- Holds one hip bearing on the inside of a robot's thigh plate.
- Datum: the plate's inner face, on the hip axis; positive into the thigh.
- Plate: aluminium, 5 mm thick, with a 14 mm hole and, 19 mm from the axis, four evenly spaced 4.5 mm holes for M4 screws.
- Bearing: 15 × 28 × 7 mm, inner ring 19.2 mm across its shoulder, lying from 3.5 to 10.5 mm. Behind it goes a shim, 22 × 27.8 mm, nominally 0.3 mm, picked at assembly.
- The hub goes on after the bearing is on its shaft. The load stands still relative to the plate.
- Tie rod: 9 mm, through the hollow shaft. Its end comes to the datum plane and has an M5 thread; it must hold the plate from moving outward.
- Angle sensor, on two of the four hubs: lies at 10.5 mm; two M3 threads, each 19 mm from the axis, reached from the plate side.
- Load: 2.2 kN radial.
- Four a year.

Since the load never turns relative to the plate, the outer ring can have a slip fit. The seat is 28.01 mm, and the hub slides on by hand at assembly. Pressure on it is 2,200 / (28 × 7) = 11 MPa, so 6061 will do. The piece is round and is turned from both ends.

The seat's floor lies at 3.2 mm, room for the bearing and a 0.3 mm shim. A recess 22 mm across and 0.5 mm deeper leaves 0.8 mm free behind the inner ring.

A 13.96 mm pilot centres the hub in the plate. The tie rod enters a 9 mm bore and seats at the datum plane, and an M5 screw through the pilot pulls hub and rod together.

The 48 mm body has four M4 threads for screws through the plate. Two counterbored holes sink the sensor's screw heads below the back face.

CAD program (build123d, mm):

```python
"""Bearing hub. Its back, at z = 0, lies on the inside of a thigh plate. It slides on to its bearing, whose load stands still in the thigh, and seats on the tie rod's end."""

import math
from build123d import *

SLIP = 0.04
LEAD_IN = 0.5
SEAT_GRIP = 0.01
CLEAR = {3: 3.4, 4: 4.5, 5: 5.5, 6: 6.6, 10: 11}
BEARINGS = {"7905": (25, 42, 9, 31, 0, 0), "708": (8, 22, 7, 12.4, 0, 0), "6902": (15, 28, 7, 19.2, 0, 0),
            "F6902": (15, 28, 7, 19.2, 30.5, 1.5), "F6900": (10, 22, 6, 14.2, 25, 1.5)}
SEAT_D = 28
SENSOR_EAR = 19
SENSOR_TURN = 45
THIGH_PLATE_T = 5
HUB_D = 48
HUB_T = 10.5
HUB_PILOT_D = 14
HUB_SCREW_R = 19
HUB_SCREW_SINK = 3.5
HUB_RECESS_D, HUB_SHIM_T = 22, 0.3  # the shims of a thigh's two hubs are picked to set the mesh of the hip's bevel gears and leave 0.05 of end float
HUB_FLOOR = HUB_T - BEARINGS["6902"][2] - HUB_SHIM_T
TIE_D = 9
TIE_SCREW = 5
DOWN = (Align.CENTER, Align.CENTER, Align.MAX)
CUT = Mode.SUBTRACT


def on(point, normal, x=None):
    """A place on a face, with Z pointing out of it."""
    return Plane(point, x_dir=x, z_dir=normal).location


def polar(radius, angle):
    return radius * math.cos(math.radians(angle)), radius * math.sin(math.radians(angle))


def circle_of(radius, count, start=0):
    return [polar(radius, start + 360 * k / count) for k in range(count)]


def bore(d, depth):
    Cylinder(d / 2, depth, align=DOWN, mode=CUT)


def outline(corners, plane=Plane.XY):
    """A sketch through corners (x, y) or (x, y, radius)."""
    with BuildSketch() as sketch:
        points = [c[:2] for c in corners]
        area = sum(a[0] * b[1] - a[1] * b[0] for a, b in zip(points, points[1:] + points[:1]))
        Polygon(*(points if area > 0 else points[::-1]), align=None)
        for x, y, *radius in corners:
            if radius and radius[0]:
                fillet(sketch.vertices().sort_by_distance((x, y, 0))[0], radius[0])
    return plane * sketch.sketch


def half_section(*corners):
    """The half section of a turned piece through (diameter, z) or (diameter, z, chamfer)."""
    points = []
    for before, (d, z, *size), after in zip(corners[-1:] + corners[:-1], corners, corners[1:] + corners[:1]):
        here = Vector(d / 2, z)
        points += [here + (Vector(c[0] / 2, c[1]) - here).normalized() * size[0] for c in (before, after)] if size else [here]
    return outline([(p.X, p.Y) for p in points], Plane.XZ)


hole, recess, pilot, seat = CLEAR[TIE_SCREW], HUB_FLOOR - 0.5, HUB_PILOT_D - SLIP, SEAT_D + SEAT_GRIP
with BuildPart() as hub:
    revolve(half_section((hole, -THIGH_PLATE_T), (pilot, -THIGH_PLATE_T, LEAD_IN), (pilot, 0), (HUB_D, 0, LEAD_IN), (HUB_D, HUB_T, LEAD_IN), (seat, HUB_T, LEAD_IN),
                         (seat, HUB_FLOOR), (HUB_RECESS_D, HUB_FLOOR), (HUB_RECESS_D, recess), (TIE_D, recess, LEAD_IN), (TIE_D, 0), (hole, 0)))
    with Locations((0, 0, HUB_T)):
        with Locations(*circle_of(HUB_SCREW_R, 4)):
            bore(4, HUB_T)
    with Locations(*[on((x, y, 0), (0, 0, -1)) for x, y in circle_of(SENSOR_EAR, 2, -SENSOR_TURN)]):
        bore(CLEAR[3], HUB_T)
        bore(6, HUB_SCREW_SINK)

result = hub.part
```
